Behind a motor's wiring board, three 2.3 mm phase leads must be carried round the axis, away from the bare coil ends and the turning shaft. Heights run rearward from the board, and angles are seen from the rear: the board is 89.5 mm across with a 46 mm bore and 1.6 mm thick, coil ends stand out 1.5 mm, the leads start on a 41 mm radius at 249, 279 and 309°, and a 2.4 mm locating hole lies on that radius at 99°. A bearing 40 mm across passes through the middle at assembly, a fixed hub begins at 8.4 mm, the housing bore is 92 mm, and the leads are tied in a bundle on a 36 mm radius; the place is hot and vibrates, and 10,000 are needed a year.

The guard is a shallow tray in PPS-GF40, which insulates and withstands the winding's heat; moulding forms its slots and collar in one shot. Its 1.3 mm floor stands 2 mm off the board, 0.5 mm above the coil ends.

A collar fences the leads off from the shaft. It ends at 7.4 mm, 1 mm short of the hub, and its 43 mm bore passes the bearing with 1.5 mm all round. The same collar reaches down into the board's bore as a 45.8 mm pilot, and a 2.2 mm peg stops the guard from turning. Glue between its rim and the board holds it down.

Three slots of 6.5 × 3.2 mm let the leads lean over as they leave the board. Two pairs of holes at 120 and 210° take cable ties round a 4.6 mm bridge of floor.

The part in CadQuery (millimetres):

```python
"""Lead guard. Its floor covers the coils' cut ends and carries the tied leads; its collar fences them off from the shaft.
z = 0 lies on the wiring board, and +z points to the rear. The angles in the constants are counted as seen from the front, so the code mirrors them"""

import math
import cadquery as cq

SLOTS = 12
SLOT_PITCH = 360 / SLOTS
WIRING_BORE = 46
BOARD_T = 1.6
LEAD_PAD_R = 41
LEAD_TEETH, LEAD_PAD_TURN = (7, 8, 9), 21  # the teeth where U, W and V begin, and how far past each its lead's pad lies
GUARD_D, GUARD_WALL, GUARD_LIFT, GUARD_H, GUARD_PEG, GUARD_PEG_TOOTH = 89, 1.3, 2, 7.4, 2.2, 2
GUARD_PLAY = 0.2
BUNDLE_R = 36
LEAD_SLOT = (6.5, 3.2)
LEAD_SLOT_TURN = 2
TIE_ANGLES = (330, 60)
TIE_LOOP = 7.4
TIE_W = 2.5
TIE_AT = 4.9


def polar(radius, angle):
    return (radius * math.cos(math.radians(angle)), radius * math.sin(math.radians(angle)))


LEAD_PAD_ANGLES = [tooth * SLOT_PITCH + LEAD_PAD_TURN for tooth in LEAD_TEETH]
GUARD_PEG_AT = polar(LEAD_PAD_R, GUARD_PEG_TOOTH * SLOT_PITCH + LEAD_PAD_TURN)


def outline(points):
    """A face through (x, y) points; a third number rounds that corner."""
    corners = [p[:2] for p in points]
    face = cq.Sketch().polygon([*corners, corners[0]])
    for x, y, radius in (p for p in points if len(p) == 3):
        face = face.reset().vertices(cq.selectors.NearestToPointSelector((x, y, 0))).fillet(radius)
    return face.reset()


def filled(profile):
    """A profile closed along the axis."""
    return [(0, profile[0][1]), *profile, (0, profile[-1][1])]


def round_body(profile):
    section = outline([(d / 2, *rest) for d, *rest in profile])
    return cq.Workplane("XZ").placeSketch(section).revolve(360, (0, 0, 0), (0, 1, 0))


GUARD_FACE = GUARD_LIFT + GUARD_WALL
TIE_BRIDGE = 2 * math.sqrt((TIE_LOOP / 2) ** 2 - (TIE_AT - GUARD_LIFT) ** 2)

pilot, rim = WIRING_BORE - GUARD_PLAY, GUARD_D - 2 * GUARD_WALL
bore = pilot - 2 * GUARD_WALL - 0.2
guard = round_body([(bore + 0.2, -BOARD_T), (pilot - 0.6, -BOARD_T), (pilot, 0.4 - BOARD_T), (pilot, GUARD_LIFT, 0.5), (rim, GUARD_LIFT, 0.5), (rim + 0.1, 0), (GUARD_D - 0.1, 0),
                    (GUARD_D, GUARD_FACE), (pilot, GUARD_FACE, 0.8), (pilot - 0.2, GUARD_H), (bore + 0.2, GUARD_H), (bore, GUARD_FACE)])

peg = round_body(filled([(GUARD_PEG, GUARD_LIFT), (GUARD_PEG - 0.05, 0.4 - BOARD_T), (GUARD_PEG - 0.7, -BOARD_T)]))
guard = guard.union(peg.translate((-GUARD_PEG_AT[0], GUARD_PEG_AT[1], 0)))

lead_slot = (
    cq.Workplane("XY", origin=(LEAD_PAD_R, 0, GUARD_FACE))
    .slot2D(*LEAD_SLOT, 90)
    .extrude(-GUARD_WALL)
)
for angle in LEAD_PAD_ANGLES:
    guard = guard.cut(lead_slot.rotate((0, 0, 0), (0, 0, 1), 180 - angle - LEAD_SLOT_TURN))

tie_holes = (
    cq.Workplane("XY", origin=(BUNDLE_R, 0, GUARD_FACE))
    .rarray(TIE_BRIDGE + TIE_W + 0.5, 1, 2, 1)
    .rect(TIE_W + 0.5, TIE_W + 1)
    .extrude(-GUARD_WALL)
    .edges("|Z")
    .fillet(0.3)
)
for angle in TIE_ANGLES:
    guard = guard.cut(tie_holes.rotate((0, 0, 0), (0, 0, 1), 180 - angle))

result = guard
```
